The armature of a contactor magnet rocks on a fixed, hardened knife edge. This part is the armature's half of that dry hinge, and two springs press on it.

- The edge is a square corner, rounded to 0.5 mm, of a bar 130 mm long. The bar reaches 19 mm up from the hinge axis, and the web behind it is 4.8 mm from the axis.
- The armature is an L, 70 mm wide, with 104° between its legs. The long leg's back face is 3.5 mm from the axis, and the short leg's upper face 10 mm. The inside corner between them has a radius of 12 mm, which starts level with the axis. The long leg has two M6 threads 28 mm up, 20 mm either side of the middle.
- The armature swings 7°. Closed, its short leg is square to the web and passes through a window only 70.8 mm wide.
- The springs stand 54 mm either side of the middle, 14 mm outside and 10.8 mm inside. Each pushes 82 N, along a line 35° off the long leg's normal that passes above the axis, 7.6 mm from it.
- 200 operations an hour, dust, no oil.
- 1,500 a year.

Hinge groove and spring seats can come from one piece of 2 mm sheet. DC01 bends tightly while soft and is then case-hardened to 58 HRC for the rolling edge. The groove is left unplated.

The inside bend has a radius of 1.5 mm, so the 0.5 mm edge rolls in it. With the 2 mm sheet, that fills the 3.5 mm to the armature. The bend is 124 mm wide, which steadies the armature and reaches both springs.

Outside the window, the lower lip must not touch the web. It ends 3.5 mm from the axis, 1.3 mm short of it.

The upright is 88 mm wide and 37 mm high. Its 6.6 mm holes lie 28 mm up, where bolt heads pass above the bar.

At each side a strip bends out along the spring's line. Its 16 mm shoulder carries the 14 mm spring, and a 9 mm tongue enters the coil by 5 mm. At the strip's root the stress is about 82 × 4.9 / 10.7 = 38 MPa.

CAD program (OpenSCAD, mm):

```openscad
// Saddle. The hardened angle in the armature's elbow, which rocks on the knife edge.

$fn = 96;
eps = 0.01;

SIDES = [-1, 1];
EDGE_R = 1.5;
EDGE_Y = 54;  // from the middle to each spring
STROKE = 7;  // the armature's swing
SPLAY = 7;  // the long leg's angle to the web at rest
SADDLE_T = 2;
SADDLE_H = 37;
SADDLE_LIP = 3.5;
SADDLE_BOLTS = [for (s = SIDES) [s * 20, 28]];
PUSH_Z = 7.5;  // the pivot springs push above the edge, and so open the armature
PUSH_ANGLE = 35;
PUSH_FROM = 10;

t = SADDLE_T;
x = EDGE_R + SADDLE_T / 2;

function unit(v) = v / norm(v);
function left(v) = [-v.y, v.x];
function toward(p, angle, length) = p + length * [cos(angle), sin(angle)];
function arc(centre, r, from, sweep, n) =
    [for (i = [0:n]) toward(centre, from + sweep * i / n, r)];

// A point of the short leg's frame, in the side view.
function on_tail(x, z) =
    let (a = SPLAY + STROKE) [x * cos(a) - z * sin(a), x * sin(a) + z * cos(a)];

// Where a line x in front of the pivot meets one that runs under it along the short leg.
function elbow(x, drop) =
    let (a = SPLAY + STROKE) [x, x * tan(a) - drop / cos(a)];

// The section of a strip along its middle line a, b, c; r is the inside radius at b.
module bent(t, r, a, b, c) {
    u = unit(b - a);
    v = unit(c - b);
    turn = sign(cross(u, v));
    centre = b + (v - u) * (r + t / 2) / abs(cross(u, v));
    out_a = -turn * left(u);
    out_c = -turn * left(v);
    from = atan2(out_a.y, out_a.x);
    sweep = atan2(cross(u, v), u * v);
    n = ceil($fn * abs(sweep) / 360);
    polygon(concat(
        [a + out_a * t / 2],
        arc(centre, r + t, from, sweep, n),
        [c + out_c * t / 2, c - out_c * t / 2],
        arc(centre, r, from + sweep, -sweep, n),
        [a - out_a * t / 2]
    ));
}

// Extrudes a side view to both sides of the middle.
module across(half) {
    rotate([90, 0, 0])
        linear_extrude(2 * half, center = true)
            children();
}

// A shoulder and a tongue for a spring.
module push() {
    shoulder = 8;
    tongue = 4.5;
    length = PUSH_FROM + 5;
    difference() {
        across(shoulder)
            bent(t, EDGE_R, [x, 1], [x, PUSH_Z], toward([x, PUSH_Z], -PUSH_ANGLE, length));
        translate([x, 0, PUSH_Z])
            rotate([0, PUSH_ANGLE, 0])
                for (s = SIDES)
                    translate([PUSH_FROM, s > 0 ? tongue : -shoulder - 1, -t])
                        cube([length - PUSH_FROM + 1, shoulder - tongue + 1, 2 * t]);
    }
}

difference() {
    union() {
        across(EDGE_Y + 8)
            bent(t, EDGE_R, on_tail(-SADDLE_LIP, -x), elbow(x, x), [x, 1.5]);
        translate([EDGE_R, -(EDGE_Y - 10), 1])
            cube([t, 2 * (EDGE_Y - 10), SADDLE_H - 1]);
        for (s = SIDES)
            translate([0, s * EDGE_Y, 0])
                push();
    }
    for (at = SADDLE_BOLTS)
        translate([EDGE_R - eps, at.x, at.y])
            rotate([0, 90, 0])
                cylinder(d = 6.6, h = t + 2 * eps);
}
```
